On top of a motor housing, this part carries the power connector and covers the leads below it. Datum: the housing's flat top, x along the shaft, y across.
- Housing: M3 threads on a rectangle of 28.6 (x) by 51 mm (y). Its rear edge is 24 mm from the centre.
- Lead opening: 30 mm along x, 20 mm across, centred at y = -3 mm.
- Earth screw at y = 20.5 mm: head 8 mm across, top 5.7 mm high.
- A 1 mm rubber gasket under the part is to be squeezed to 0.8 mm. The part must also touch the housing metal to metal, for earthing.
- Connector: 44.5 mm square flange on a 0.8 mm gasket, M3 screws on a 34.9 mm square, back 34.5 mm across; solder cups end 13 mm below the flange.
- The leads need at least 12 mm of height under the cups.
- Coolant splash, IP65; cable pulls by hand.
- Yearly need: 6,000.

The height follows from the leads. The top stands 26 mm above the housing, and with 0.8 mm of gasket and 13 mm of connector below its flange, 13.8 mm remain for the bends.

A hollow box with corner columns and sloping walls suits die casting, here in A380. The foot is 48 by 61 mm, flush with the housing's rear edge. Two bare rails, 1.3 mm wide and 0.8 mm high, run along its sides. They seat on the housing, earth the block and stop the gasket at 0.8 mm, however hard the screws are tightened.

The foot screws lie close to the tower, so four flutes in its side walls let heads and driver pass. The earth screw lies near the tower's wall; a hump on that side gives it a niche, and a like hump stands opposite. Columns inside the corners take the connector's M3 threads, 7 mm deep. Underside and top are milled as sealing lands.

CAD program (FreeCAD, mm):

```python
"""Connector block; z = 0 is the foot's underside on the gasket, 0.8 above the housing's top, where the rails end."""

import math
import FreeCAD as App
import Part
from FreeCAD import Vector

BLOCK_L, BLOCK_W, BLOCK_FOOT_T, BLOCK_CORNER = 48, 61, 5, 2.5
TOWER_W, BLOCK_H, BLOCK_WALL = 47, 25.2, 3
BLOCK_SCREWS = (28.6, 51)
FLUTE_R, HUMP_R, HUMP_EDGE = 3.6, 7.5, 3.5
RAIL_W = 1.3  # two bare rails under the foot seat on the housing: they earth the block and set its gasket's squeeze
POWER_SHELL = (44.5, 34.9, 38.1, 20.6, 34.5, 3.7)
STOCK = 0.5  # on cast faces that are machined
DRAFT_OUT = 1.5
DRAFT_IN = 3
GASKET_T, GASKET_SET = 1, 0.8
PITCH = {3: 0.5, 4: 0.7, 5: 0.8, 8: 1.25, 12: 1.75}
TAP_DRILL = {3: 2.5, 4: 3.3, 5: 4.2, 8: 6.8, 12: 10.2}
CLEARANCE = {3: 3.4, 4: 4.5, 5: 5.5}
TAP_DEPTH = {"keeper": 10.5, "body": 19, "brake": 8.8, "cover": 7.2, "small": 7, "earth": 8.3, "encoder": 10}
UP, DOWN = Vector(0, 0, 1), Vector(0, 0, -1)


def corners_of(length, width):
    return [(i * length / 2, j * width / 2) for i, j in ((1, 1), (-1, 1), (-1, -1), (1, -1))]


def lean(depth, draft):
    return depth * math.tan(math.radians(draft))


def outline(arcs, z, inset=0):
    """A closed outline of arcs (x, y, radius, from, to) with lines between them; clockwise arcs are hollow."""
    spans = []
    for x, y, radius, start, end in arcs:
        r = radius - inset if end > start else radius + inset
        angles = [math.radians(a) for a in (start, (start + end) / 2, end)]
        spans.append([Vector(x + r * math.cos(a), y + r * math.sin(a), z) for a in angles])
    edges = []
    for span, following in zip(spans, spans[1:] + spans[:1]):
        edges.append(Part.Arc(*span).toShape())
        if (following[0] - span[2]).Length > 1e-6:
            edges.append(Part.LineSegment(span[2], following[0]).toShape())
    return Part.Wire(edges)


def tapered(arcs, foot, height, draft):
    return Part.makeLoft([outline(arcs, foot), outline(arcs, foot + height, lean(height, draft))], True, True)


def rounded(length, width, radius):
    centres = corners_of(length - 2 * radius, width - 2 * radius)
    return [(x, y, radius, 90 * i, 90 * i + 90) for i, (x, y) in enumerate(centres)]


def drilled(size, depth):
    """A drilled hole with its 140 degree point, from z = 0 down."""
    hole = Part.makeCylinder(size / 2, depth, Vector(0, 0, 0), DOWN)
    return hole.fuse(Part.makeCone(size / 2, 0, lean(size / 2, 20), Vector(0, 0, -depth), DOWN))


def drill_depth(size, depth):
    return round(depth + 1.6 * PITCH[size], 1)


def tapped(size, depth):
    """A blind tapped hole with its lead-in, from z = 0 down."""
    thread = Part.makeCylinder(size / 2, depth - 0.2, Vector(0, 0, -depth))
    lead_in = Part.makeCone(size / 2, size / 2 + 0.2, 0.2, Vector(0, 0, -0.2))
    return drilled(TAP_DRILL[size], drill_depth(size, depth)).multiFuse([thread, lead_in]).removeSplitter()


HUMP_ROOM = (HUMP_R - 2.2, BLOCK_W / 2 - 4)  # half width and reach of the niche for the earth screw
BETWEEN_RAILS = BLOCK_W - 2 * RAIL_W


def vault(width, length, foot, height, edge):
    """A ridge across the block, with rounded edges."""
    wires = []
    for z, inset in ((foot, 0), (foot + height, lean(height, DRAFT_IN))):
        points = [Vector(x, y, z) for x, y in corners_of(width - 2 * inset, length - 2 * inset)]
        wires.append(Part.makePolygon(points + points[:1]))
    ridge = Part.makeLoft(wires, True, True)
    return ridge.makeFillet(edge, [e for e in ridge.Edges if e.CenterOfMass.z > foot + height - 0.01])


def block_room():
    """The hollow that the leads rise through, with a column in each corner for the receptacle's screws."""
    half = (TOWER_W - 2 * BLOCK_WALL) / 2  # the mouth is square
    column, column_r, corner = (POWER_SHELL[1] + 5) / 2, 5.8, 2
    # centre of the rounding between a wall and a column
    a = half - corner
    b = column - math.sqrt((column_r + corner) ** 2 - (column - a) ** 2)
    angle = math.degrees(math.atan2(column - b, column - a))
    quarter = [
        (a, b, corner, 0, angle),
        (column, column, column_r, 180 + angle, 270 - angle),
        (b, a, corner, 90 - angle, 90),
    ]
    mouth = []
    for turn in (0, 90, 180, 270):
        mouth += [(x, y, r, start + turn, end + turn) for x, y, r, start, end in quarter]
        quarter = [(-y, x, r, start, end) for x, y, r, start, end in quarter]
    room = tapered(mouth, -STOCK, BLOCK_H + 2 * STOCK, 2.1)
    niche = vault(2 * HUMP_ROOM[0], 2 * HUMP_ROOM[1], -STOCK, STOCK + BLOCK_FOOT_T + HUMP_ROOM[0] - 0.5, HUMP_EDGE / 2)
    return room.fuse(niche).removeSplitter()


def rail_outline(z, inset):
    x, y = BLOCK_L / 2 - BLOCK_CORNER, BLOCK_W / 2 - BLOCK_CORNER
    r = BLOCK_CORNER - inset
    inner = (BETWEEN_RAILS - STOCK) / 2 + inset
    angle = math.asin((inner - y) / r)
    end = x + r * math.cos(angle)
    angle = math.degrees(angle)
    return Part.Wire([
        Part.makeCircle(r, Vector(x, y, z), UP, angle, 90),
        Part.makeLine(Vector(x, y + r, z), Vector(-x, y + r, z)),
        Part.makeCircle(r, Vector(-x, y, z), UP, 90, 180 - angle),
        Part.makeLine(Vector(-end, inner, z), Vector(end, inner, z)),
    ])


def block_casting():
    rise = BLOCK_H + 2 * STOCK
    foot = tapered(rounded(BLOCK_L, BLOCK_W, BLOCK_CORNER), -STOCK, BLOCK_FOOT_T + STOCK, DRAFT_OUT)
    tower = tapered(rounded(BLOCK_L, TOWER_W + 1, BLOCK_CORNER), -STOCK, rise, DRAFT_OUT)
    casting = foot.fuse(tower).removeSplitter()
    for x, y in corners_of(*BLOCK_SCREWS):
        casting = casting.cut(Part.makeCone(FLUTE_R - 0.4, FLUTE_R + 0.3, rise, Vector(x, y, BLOCK_FOOT_T)))
    hump = vault(2 * HUMP_R, BLOCK_W - 2, BLOCK_FOOT_T, HUMP_R, HUMP_EDGE)
    rail = Part.makeLoft(
        [rail_outline(-STOCK - GASKET_SET, lean(GASKET_SET, DRAFT_IN)), rail_outline(-STOCK, 0)], True, True
    )
    casting = casting.fuse(hump).removeSplitter()
    casting = casting.multiFuse([rail, rail.rotated(Vector(0, 0, 0), UP, 180)]).removeSplitter()
    return casting.cut(block_room())


block = block_casting()
block = block.common(
    Part.makeBox(2 * BLOCK_L, 2 * BLOCK_W, BLOCK_H + GASKET_SET, Vector(-BLOCK_L, -BLOCK_W, -GASKET_SET))
)
block = block.cut(
    Part.makeBox(2 * BLOCK_L, BETWEEN_RAILS, GASKET_T, Vector(-BLOCK_L, -BETWEEN_RAILS / 2, -GASKET_T))
)
for x, y in corners_of(*BLOCK_SCREWS):
    block = block.cut(Part.makeCylinder(CLEARANCE[3] / 2, BLOCK_FOOT_T + 2, Vector(x, y, -1)))
for x, y in corners_of(POWER_SHELL[1], POWER_SHELL[1]):
    block = block.cut(tapped(3, TAP_DEPTH["small"]).translated(Vector(x, y, BLOCK_H)))

result = block.removeSplitter()
Part.show(result)
```
